Three short-circuit plungers, one a phase and all live, must each be able to trip the same latch. Design the shaft that links them; we build 300,000 breakers a year.

The shaft's axis is the datum: x along it, y up, z forward. Two walls at x = ±7.25 carry it in slots open to the front, 3.2 mm wide at the bottom, which lies 1.55 mm behind the axis. End walls stand at x = ±19.6.

The plungers are at x = -14.5, 0 and 14.5, y = 7. Their 8 mm heads have their undersides at z = 2.8 and move 3.5 mm back. A spring of 5.3 mm outside diameter under each head must pass freely.

A steel plate lies from z = 7.8 to 8.8, with a slot from x = 15.8 to 18.4 and y = -0.05 to 3.4. Beyond it, at z = 11.5 to 12.7, the trip lever's edge waits at y = 1.5. It must be pushed up 0.5 mm, with about 1 N.

The plungers are live and belong to different phases, so the shaft has to insulate. I mould it in flame-retardant PBT-GF30 as one piece, parted at the axis.

The shaft is 3 mm thick and 38.9 mm long. At each plunger a fork reaches out with two prongs 5.8 mm apart, which clear the 5.3 mm spring and lie under the 8 mm head. Rounded crests take the head after 2.35 mm of its stroke. The remaining 1.15 mm turns the shaft about 11 degrees: the head bears on the crests at a 7 mm radius, then from about 6 degrees its rim bears on the flat of the prongs, 4.2 mm from the axis.

An arm 1.8 mm wide passes through the plate's slot to z = 12.6 and moves the trip lever's edge up to 2.4 mm, where 0.5 mm is enough. From the farthest plunger, 1 N at the arm twists the shaft by about 1 degree, which costs 0.1 mm of plunger travel.

The slots are open to the front, so two pegs rise to 0.2 mm short of the plate and keep the shaft in.

The part in OpenSCAD (millimetres):

```openscad
// Trip shaft. The origin is the breaker's, not the brief's datum: the shaft's axis lies at y = -9.5, z = 59.2.

$fn = 96;

DRAFT = 0.55;
PITCH = 14.5;
POLES = [-PITCH, 0, PITCH];
COIL_Y = -2.5;
SHAFT_Y = -9.5;
SHAFT_Z = 59.2;
SHAFT_END = 19.45;
SHAFT_ARM = [16.2, 18, -9.6, -7.9];  // x0, x1, y0, y1
FRAME_Z = 67;
FRONT_Z = 72;

// A rectangular pad or pocket. If longer than 3 mm it narrows toward z1 by the mould's draft.
module block(x0, x1, y0, y1, z0, z1) {
    size = [x1 - x0, y1 - y0];
    height = z1 - z0;
    inset = height > 3 ? height * tan(DRAFT) : 0;
    translate([(x0 + x1) / 2, (y0 + y1) / 2, z0])
        linear_extrude(height, scale = [1 - 2 * inset / size[0], 1 - 2 * inset / size[1]])
            square(size, center = true);
}

// A round boss or hole along X.
module roller(d, x0, x1, y, z) {
    translate([x0, y, z])
        rotate([0, 90, 0])
            cylinder(d = d, h = x1 - x0);
}

module fork() {
    difference() {
        union() {
            block(-4.4, 4.4, SHAFT_Y, COIL_Y + 0.6, SHAFT_Z - 1.1, SHAFT_Z + 0.15);
            roller(1.2, -4.4, 4.4, COIL_Y, SHAFT_Z - 0.15);
        }
        block(-2.9, 2.9, COIL_Y - 4.3, COIL_Y + 1, SHAFT_Z - 1.5, SHAFT_Z + 1);
    }
}

union() {
    roller(3, -SHAFT_END, SHAFT_END, SHAFT_Y, SHAFT_Z);
    for (x = POLES)  // a fork under each plunger's head
        translate([x, 0, 0])
            fork();
    block(SHAFT_ARM[0], SHAFT_ARM[1], SHAFT_ARM[2], SHAFT_ARM[3], SHAFT_Z, FRONT_Z - 0.2);
    for (side = [0, 1])  // these keep the shaft in its bearings
        mirror([side, 0, 0])
            block(8.5, 10, SHAFT_Y - 0.6, SHAFT_Y + 0.6, SHAFT_Z, FRAME_Z - 0.2);
}
```
